A machine's clear end wall is a 20 mm polycarbonate sheet, bolted to steel members. The sheet creeps under lasting pressure, so something in each hole has to keep the bolt's force off it.

Requirements, measured from the steel member's face:
- The sheet lies against the member, from 0 to 20 mm, with a reamed hole of 20 mm.
- An M10 bolt passes through, tightened to 25 kN.
- On the sheet's outer face lies a rubber ring, 20 x 30 x 3 mm, under a steel washer. It should end up squeezed by a fifth.
- The joint carries up to 1,700 N across the bolt, without rattle.
- Damp wood dust; the piece can be seen through the sheet.
- 160 a year.

The bolt must clamp steel on steel, with the sheet held only by the rubber. A plain sleeve does that if its length is right: 20 mm of sheet plus 2.4 mm of squeezed ring makes 22.4 mm. The washer then stops on the sleeve, however hard the bolt is pulled.

One fixed length, though, would suit only a sheet of true 20 mm, and such sheet is commonly sold to ±5%, or 1 mm. At 19 mm the ring would have 3.4 mm of room and lie loose, so the sheet could rattle; at 21 mm the ring would be squeezed by more than half. So each sheet is measured at its holes before its sleeves are made, and they are turned to the mean thickness plus 2.4 mm, which is 21.4 to 23.4 mm. A hole where the sheet is 0.3 mm off that mean still squeezes its ring by 0.3 to 0.9 mm. The program takes the measured thickness as `sheet_t`, and shows the sleeve for 20 mm.

It is turned from 304 stainless bar, which needs no coating that would upset the fit or rust in view. The outside is 19.95 mm, for 0.05 mm of play in the reamed hole, and the bore is 11 mm. Chamfers of 0.5 mm lead it into the sheet without scraping.

The end face, 18.95 mm outside and 11 mm inside, has 187 mm². At 25 kN that is 134 MPa, below the steel's yield of about 205. Sideways, 1,700 N on 20 x 20 mm presses the sheet with 4.3 MPa.

The part in CadQuery (millimetres):

```python
"""Wall sleeve. Takes a bolt's preload, under which the polycarbonate would creep, and sets the squeeze of the rubber ring that grips the sheet."""

import cadquery as cq

CLEAR = {3: 3.4, 4: 4.5, 5: 5.5, 6: 6.6, 8: 9, 10: 11, 12: 13.5}
lead_in = 0.5
wall_joint = dict(d=20, play=0.05, squeezed=2.4)
sheet_t = 20  # for each wall, enter the mean that its sheet measures at the holes: 19 to 21

d, l = wall_joint["d"] - wall_joint["play"], sheet_t + wall_joint["squeezed"]

result = (
    cq.Workplane("XZ")
    .polyline([
        (CLEAR[10] / 2, 0),
        (d / 2 - lead_in, 0),
        (d / 2, lead_in),
        (d / 2, l - lead_in),
        (d / 2 - lead_in, l),
        (CLEAR[10] / 2, l),
    ])
    .close()
    .revolve(360, (0, 0, 0), (0, 1, 0))
)
```
